- Needed: 3,000 a year, for the middle and end joints of posable wooden hands used indoors at 30–70% humidity.
- Job: link two wooden finger or thumb pieces in a hinge that holds its pose by friction. The part is fixed in the lower piece; the upper one bends 90° on it.
- All heights are from the pin's axis. The pin is 3.0 mm in diameter, held by the upper piece.
- Upper piece: slot 4.0 mm wide in a ball of 7 or 7.5 mm radius, with its root at least 7.5 mm above the pin.
- Friction comes from a 5 × 1.5 mm O-ring round the pin, squeezed 20% against one cheek.
- Lower piece: a round shaft, 16 mm in diameter at the smallest. A cup takes its first 7 to 8 mm under the pin, and a slot of its own begins as little as 22 mm under the pin.
- Worst load: 15 N sideways, 67 mm above the pin.

The space below the pin sets the length. Between the cup and the lower piece's own slot there are about 14 mm, and some of that must stay wood. I end the tenon 18 mm under the pin, which leaves 4 mm above the slot. At 10 × 4.5 mm it leaves more than 2.5 mm of wall in a 16 mm shaft. Its flanks then press on the wood with about 7 MPa.

The blade is 3.8 mm thick and grooved 1.0 mm deep on one side for the ring; the plain side rubs on the other cheek. Through eye and groove the modulus is about 15 mm³, so 15 × 67 / 15 gives 67 MPa. Glass-filled PBT bears about 130, and it can be moulded with groove and holes finished.

The disc has a 6.25 mm radius and meets the tenon through 2 mm neck radii, front and back. Two 3 mm holes take epoxy as keys. Low ribs centre the tenon and let spare glue rise.

CAD program (build123d, mm):

```python
"""Long leaf."""

import math
from collections import namedtuple
from build123d import *

RIM = 4.5  # from the pin down to the rim of the piece below, on which the shoulder stops
SLOT_W = 4.0
LEAF_PLAY = 0.2  # between the blade's grooved face and its cheek; the plain face rubs on the other
LEAF_DRAFT = 2  # degrees
BLADE_R, BLADE_ROOT_R = 7.3, 1.0  # the blade clears the largest ball, and thickens through this radius
NECK_R = 2.0  # between disc and tenon
Leaf = namedtuple("Leaf", "radius front back thick end edge corner key_d keys ribs")
FINGER_LEAF = Leaf(radius=6.25, front=5, back=5, thick=4.5, end=14, edge=1.5, corner=1.6, key_d=3, keys=(10.7,), ribs=(5.5, 3.2))  # in short segments
LONG_LEAF = FINGER_LEAF._replace(end=18, keys=(10.2, 14.7), ribs=(5.5, 7))  # in longer ones
ROOT_LEAF = Leaf(radius=6.75, front=5, back=8, thick=5.5, end=26, edge=2.7, corner=2.8, key_d=5, keys=(13, 20), ribs=(6.4, 12))  # in the palm
HEEL_R = 12  # a root leaf widens backward through this radius, to make up for its ring's groove
BEAD_R, BEAD_H, BEAD_DROP = 1.5, 0.5, 7
RIB_W, RIB_H = 0.8, 0.1  # air and spare epoxy rise between the ribs into the open cup
RING_CORD = 1.5
RING_SQUEEZE = 0.2  # 19 N and 60 N mm of friction, 32 at the loosest; the longest finger's weight asks 8 N mm
GROOVE_BORE, GROOVE_D, GROOVE_CORNER = 5.1, 9.0, 0.5
EYE_D = 3.2  # the pin turns freely in the leaf
RING_FLOOR = SLOT_W / 2 - RING_CORD * (1 - RING_SQUEEZE)


def leaf_outline(leaf):
    """Seen along the pin: a disc on its tenon, with a neck in front, and behind a second neck or a heel."""
    with BuildSketch() as outline:
        Circle(leaf.radius)
        with Locations((-leaf.front, 0)):
            Rectangle(2 * leaf.front, leaf.end, align=(Align.MIN, Align.MAX))
        if leaf is ROOT_LEAF:
            turn = math.degrees(math.acos((HEEL_R - leaf.back) / (HEEL_R - leaf.radius)))
            with BuildLine():
                heel = CenterArc(Vector(leaf.radius - HEEL_R, 0).rotate(Axis.Z, turn), HEEL_R, 0, turn)
                Polyline(heel @ 1, (0, 0), (0, -leaf.end), (leaf.back, -leaf.end), heel @ 0)
            make_face()
        fillet(outline.vertices().sort_by_distance((-leaf.front, -RIM, 0))[:1], NECK_R)
        if leaf is not ROOT_LEAF:
            fillet(outline.vertices().sort_by_distance((leaf.back, -RIM, 0))[:1], NECK_R)
        fillet(outline.vertices().group_by(Axis.Y)[0], leaf.corner)
    return outline.sketch


leaf = LONG_LEAF

middle, blade = (leaf.back - leaf.front) / 2, BLADE_R + BLADE_ROOT_R
with BuildPart() as piece:
    # disc and tenon
    extrude(Plane.YZ * leaf_outline(leaf), amount=leaf.thick / 2, both=True)
    fillet([edge for face in piece.faces().filter_by(Axis.X) for edge in face.edges()], leaf.edge)
    if leaf is ROOT_LEAF:
        with Locations((0, BEAD_R - BEAD_H - leaf.front, -BEAD_DROP)):
            Sphere(BEAD_R, rotation=(0, 0, 90))
    for side, play in ((1, LEAF_PLAY), (-1, 0)):
        # blade, thinned to the slot; a heel is thinned with it, for the shoulder to pass
        with BuildPart(mode=Mode.SUBTRACT) as thinning:
            with BuildSketch(Plane.YZ.offset(side * (SLOT_W / 2 - play))):
                Circle(blade)
                if leaf is ROOT_LEAF:
                    Rectangle(2 * blade, 2 * blade, align=(Align.MIN, Align.CENTER))
            extrude(amount=side * leaf.thick)
            fillet(thinning.faces().sort_by(Axis.X, reverse=side < 0)[0].edges(), BLADE_ROOT_R)
        # ribs
        parting = Plane((0, 0, 0), x_dir=(0, 1, 0), z_dir=(side, 0, 0))
        with BuildSketch(parting.offset(leaf.thick / 2)):
            with Locations((middle, -side * (leaf.keys[0] + leaf.keys[-1]) / 2)), GridLocations(leaf.ribs[0], 0, 2, 1):
                SlotOverall(leaf.ribs[1], RIB_W, rotation=90)
        extrude(amount=RIB_H, taper=45)
        # eye and glue keys, cored from both halves of the mould
        with BuildSketch(parting):
            Circle(EYE_D / 2)
            with Locations(*((middle, -side * depth) for depth in leaf.keys)):
                Circle(leaf.key_d / 2)
        extrude(amount=leaf.thick, taper=-LEAF_DRAFT, mode=Mode.SUBTRACT)
    # groove for the friction ring, with a rounded floor
    with BuildSketch(Plane.XY) as groove:
        with Locations((RING_FLOOR, (GROOVE_D + GROOVE_BORE) / 4)):
            Trapezoid((GROOVE_D - GROOVE_BORE) / 2, RING_CORD, 90 + LEAF_DRAFT, rotation=-90, align=(Align.CENTER, Align.MIN))
        fillet(groove.vertices().group_by(Axis.X)[0], GROOVE_CORNER)
    revolve(axis=Axis.X, mode=Mode.SUBTRACT)

result = piece.part
```
